- Holds paper order slips along the front of a kitchen shelf. The cook pushes a slip up from below with one hand, and it must stay until pulled.
- The slips are pinched by a row of loose glass balls, 16 mm in diameter, which the part must house and guide by gravity alone.
- Datum: the shelf's top edge. Its front face is a flat flange 40 mm high; the fold's radius takes the top 2.4 mm.
- Three 4.2 mm tapping screws come through the flange from behind, 9 mm below datum, at mid-length and 600 mm to each side.
- A plastic cap closes each end, held by a 2.2 mm screw from the front, 10 mm from the end and 15 mm below datum.
- At least 1.3 m must stay usable between the caps, which lap 16 mm each.
- Steam, grease and wiping; only the weight of paper and balls.
- 1,200 a year.

The same section is needed all along, so I extrude it in 6063 aluminium, saw it to 1,520 mm and anodise it against grease and cleaners. About 1.8 km a year justifies a die.

The back is a flat wall, 50 mm high and 2 mm thick, that guides the slip. From its top a round hood, 12 mm in radius and 1.5 mm thick, comes forward and turns into a 45° ramp that leads back toward the wall. The ramp ends 10.7 mm from the wall, so a 16 mm ball cannot drop out. A slip pushed up lifts the ball into the hood. When the hand lets go, the ball rolls down the ramp and wedges the paper.

The rail sits 3 mm below the shelf's top, clear of the fold. Three 3.2 mm pilots take the shelf screws and two of 1.7 mm the cap screws. Between the caps 1,488 mm stay open.

The part in FreeCAD (millimetres):

```python
"""Ticket rail. Origin: mid-length on the top edge of its back face, 3 mm below the shelf's top edge; -Y is forward."""

import math

import FreeCAD as App
import Part
from FreeCAD import Vector

PLATE = 1.2
PILOT = 3.2
RAIL_L = 1520
RAIL_H = 50
RAIL_R = 12
CAP_SCREW_IN = 10
CAP_PILOT = 1.7
RAIL_BACK = 2
RAIL_WALL = 1.5
RAIL_LIP = 9.5
RAIL_SCREW = (600, 6)
SIDES = (-1, 1)
RAIL_SCREWS = [(i * RAIL_SCREW[0], -RAIL_SCREW[1]) for i in (-1, 0, 1)]
CAP_SCREWS = [(s * (RAIL_L / 2 - CAP_SCREW_IN), -RAIL_R) for s in SIDES]


def drill(y, places, d, reach):
    return [
        Part.makeCylinder(d / 2, abs(reach), Vector(x, y, z), Vector(0, -reach, 0))
        for x, z in places
    ]


def rail_outline(grow):
    """The ticket rail's round hood and its ramp, from the back wall to the lip."""
    r, c = RAIL_R + grow, math.sqrt(0.5)
    knee = (-RAIL_R - r * c, -RAIL_R - r * c)
    lip = (knee[0] + RAIL_LIP * c, knee[1] - RAIL_LIP * c)
    points = (-RAIL_R, grow), (-RAIL_R - r, -RAIL_R), knee, lip
    return [Vector(-RAIL_L / 2, y, z) for y, z in points]


def ticket_rail_body():
    top, front, knee, a = rail_outline(0)
    inner_top, inner_front, inner_knee, b = rail_outline(-RAIL_WALL)
    corner = Vector(-RAIL_L / 2, 0, 0)
    inner_corner = Vector(-RAIL_L / 2, -RAIL_BACK, -RAIL_WALL)
    foot_front = Vector(-RAIL_L / 2, -RAIL_BACK, -RAIL_H)
    foot_back = Vector(-RAIL_L / 2, 0, -RAIL_H)
    profile = Part.Wire([
        Part.LineSegment(corner, top).toShape(),
        Part.Arc(top, front, knee).toShape(),
        Part.LineSegment(knee, a).toShape(),
        Part.LineSegment(a, b).toShape(),
        Part.LineSegment(b, inner_knee).toShape(),
        Part.Arc(inner_knee, inner_front, inner_top).toShape(),
        Part.LineSegment(inner_top, inner_corner).toShape(),
        Part.LineSegment(inner_corner, foot_front).toShape(),
        Part.LineSegment(foot_front, foot_back).toShape(),
        Part.LineSegment(foot_back, corner).toShape(),
    ])
    return Part.Face(profile).extrude(Vector(RAIL_L, 0, 0))


result = ticket_rail_body().cut(
    drill(PLATE, RAIL_SCREWS, PILOT, 5)
    + drill(-2 * RAIL_R - 2.1, CAP_SCREWS, CAP_PILOT, -8)
)
Part.show(result)
```
